- One shape closes the left and the right side of a toy's box, and ties its floor, lid, front, battery plate and removable door together.
- Needed: 60,000 a year.
- Datum: middle of the lower edge; y to the rear, h up, mm.
- Base: two slots 10.3 long at y = ±21, each with an M2 x 10 screw from below through 2.5 of wood.
- Lid: underside at h = 62.5, slot 10.3 long at y = 0.
- Front wall: inner face at y = -28.5, slot 10.3 long at h = 31.25.
- Door: inner face at y = 28.5, openings 10.7 long at h = 12.5 and 50, and an M2 x 10 screw at h = 31.25. It comes off for every change of cells.
- Battery plate: a tab 10.5 long, 2.3 to 2.7 thick, at y = 11.25, h = 19.
- Load: the toy (166 g) lifted by its lid.

Every edge of this wall meets something, so it is a flat 57 x 62.5 mm sheet of 2.5 mm plywood with all its joints cut by laser. The sheet is the same from both faces, and one shape fits left and right.

The front and top tabs are 10.5 long and crush into 10.3 slots, which should hold without screws; lifting the toy by its lid must prove it. The two rear tabs have play in the door's openings, so that it slips on and off.

Screws driven into the edge of thin plywood would soon strip, above all at the door. Instead there are three T-slots. A steel M2 nut is pressed into a pocket 4.5 mm from the edge, and the screw runs to it in a 2.2 mm slot. That slot goes 8.6 mm deep, while the screw reaches only 7.5.

The two screwed tabs at the bottom are 2.2 long in a 2.5 mm base. The washer therefore pulls on the base and draws the joint tight.

The model, in build123d:

```python
"""Side wall, laid flat: x runs to the rear (the brief's y), y runs up (its h), and z goes through the sheet."""

from build123d import *

T = 2.5  # sheet thickness; 2.3 to 2.7 as delivered
BOX_TAB = 10.5  # tab length in the box
TAB_GRIP = 0.2  # a slot is this much shorter than its tab, which crushes to fit
SLOT_PLAY = 0.2
SLOT_W = T + SLOT_PLAY  # slots take the thickest sheet
NIB_L, NIB_H = 1.2, 0.2  # crush nibs on their walls centre the sheet, and reach the thinnest
LEAD_IN = 0.4  # chamfer on tabs
LOCK_DRAW = 0.3  # a screwed tab ends short of the far face, so that the screw's washer draws the joint tight
LOCK_SCREW = (2, 10, 3.5, 1.8)  # M2 with a washer head; it goes into a nut in a T-slot
LOCK_CLEAR = 2.2
SLOT_NUT = (4, 1.6)
NUT_DEPTH = 4.5  # a slot nut is pressed into its T-slot, this far from the sheet's edge
BOX_D = 67
WALL_H = 62.5
LEDGE = 2.5  # base and lid stand proud of the walls
WALL_Y = BOX_D / 2 - LEDGE - T / 2
SIDE_TAB_Y = 21
DOOR_TAB_HS = (WALL_H / 5, 4 * WALL_H / 5)  # the rear wall is the battery door, and slips on to these tabs
HOLDER_WALL = 1.2
CELL_D = 14.3
CELL_Z = HOLDER_WALL + CELL_D / 2
DOOR_GAP = 0.5  # from the rear wall to the cells
BATTERY_TAB_H = 19
HOLDER_Y = WALL_Y - T / 2 - DOOR_GAP - CELL_Z - CELL_D / 2
BATTERY_PLATE_Y = HOLDER_Y - T / 2
ON_FOOT = (Align.CENTER, Align.MIN)


def tab(length, reach=T):
    """A chamfered tab that points to -y."""
    half = length / 2
    Polygon((-half, 0), (-half, LEAD_IN - reach), (LEAD_IN - half, -reach), (half - LEAD_IN, -reach), (half, LEAD_IN - reach), (half, 0),
            align=None)


def t_slot():
    # for a lock screw that comes from -y through another sheet, and for its nut
    with Locations((0, -T)):
        SlotOverall(2 * (LOCK_SCREW[1] + LOCK_CLEAR / 2), LOCK_CLEAR, rotation=90, mode=Mode.SUBTRACT)
    with Locations((0, NUT_DEPTH)):
        Rectangle(SLOT_NUT[0] - TAB_GRIP, SLOT_NUT[1] + SLOT_PLAY, align=ON_FOOT, mode=Mode.SUBTRACT)


def screwed_tab(length):
    tab(length, T - LOCK_DRAW)
    t_slot()


def nibbed(start, end):
    """One wall of a slot, with two crush nibs: pairs of along and across."""
    half, quarter = SLOT_W / 2, (end - start) / 4
    nib = [(-NIB_L / 2, half), (0, half - NIB_H), (NIB_L / 2, half)]
    return [(start, half), *[(at + u, v) for at in (start + quarter, end - quarter) for u, v in nib], (end, half)]


def slot(length, rotation=0):
    half = (length - TAB_GRIP) / 2
    wall = nibbed(-half, half)
    Polygon(*[(u, -v) for u, v in wall], *reversed(wall), rotation=rotation, align=None, mode=Mode.SUBTRACT)


half = WALL_Y - T / 2
with BuildPart() as wall:
    with BuildSketch():
        Rectangle(2 * half, WALL_H, align=ON_FOOT)
        with Locations(Location((-half, WALL_H / 2), -90), Location((0, WALL_H), 180), *[Location((half, h), 90) for h in DOOR_TAB_HS]):
            tab(BOX_TAB)
        with Locations((-SIDE_TAB_Y, 0), (SIDE_TAB_Y, 0)):
            screwed_tab(BOX_TAB)
        with Locations((BATTERY_PLATE_Y, BATTERY_TAB_H)):
            slot(BOX_TAB, 90)
        with Locations(Location((half, WALL_H / 2), 90)):  # for the battery door
            t_slot()
    extrude(amount=T)

result = wall.part
```
